- 400,000 a year, four in each toaster.
- It forms the uprights of a hinged grid that leans against a slice of bread, 12 to 30 mm thick and 75 to 110 mm tall, and keeps it off the heater.
- It joins two straight 2 mm steel rods, parallel and 96 mm apart. The lower one is the hinge; a light spring pulls the upper one toward the bread with at most about 0.5 N.
- The rods run between two walls, 274 mm apart inside.
- Datum, the lower rod's axis: the chamber floor is 6.6 mm below it, and the lips of the bread opening end 122.7 mm above.
- Bread slides down past it and must not catch.
- The heater, at 750 °C, is about 7 mm away; it should shade the bread as little as possible.

Separate uprights would mean eight pieces to place and sixteen cut ends. One wire, bent to and fro in a plane, makes all eight, and its closed loops at the top lead the bread in. Both cut ends finish at the bottom, away from the slice as it enters.

I take 1.5 mm stainless 304. It needs no coating beside the heater and welds well to the rods. The uprights are 38.7 mm apart, so they shade about 1.5 / 38.7 = 4 % of the bread, and even a small slice meets more than one of them. The force is only half a newton, so thicker wire would add nothing but shade.

The wire is 125.5 mm high on its centre line, from 4.5 mm below the hinge to 121 mm above it, which clears floor and lips by about 1 mm. At the ends 0.75 mm is left to each wall. The bends have a 3 mm radius, easy for a wire former. Every crossing with a rod is open to the welding electrodes.

CAD program (CadQuery, mm):

```python
"""Grid wire. One wire that runs up and down to form all the uprights of a grid.

Origin on the centre line at the first upright's cut end, 4.5 mm below the lower rod's axis; z points up.
PIVOT_Z (that axis) and GRID_TOP are heights above the table the toaster stands on.
"""

import cadquery as cq

CHAMBER = 274
PIVOT_Z = 42
GRID_TOP = 163
GRID_WIRE = 1.5
WIRES = 8
WIRE_Z, WIRE_R, WIRE_PITCH = PIVOT_Z - 4.5, 3, (CHAMBER - 2 * GRID_WIRE) / (WIRES - 1)
WIRE_H = GRID_TOP - WIRE_Z

path = cq.Workplane("XZ").moveTo(0, 0)
for k in range(WIRES - 1):
    x, next_x = k * WIRE_PITCH, (k + 1) * WIRE_PITCH
    z, bend_z = (WIRE_H, WIRE_H - WIRE_R) if k % 2 == 0 else (0, WIRE_R)
    path = (
        path.lineTo(x, bend_z)
        .tangentArcPoint((x + WIRE_R, z), relative=False)
        .lineTo(next_x - WIRE_R, z)
        .tangentArcPoint((next_x, bend_z), relative=False)
    )
path = path.lineTo((WIRES - 1) * WIRE_PITCH, 0)

result = cq.Workplane("XY").circle(GRID_WIRE / 2).sweep(path)
```
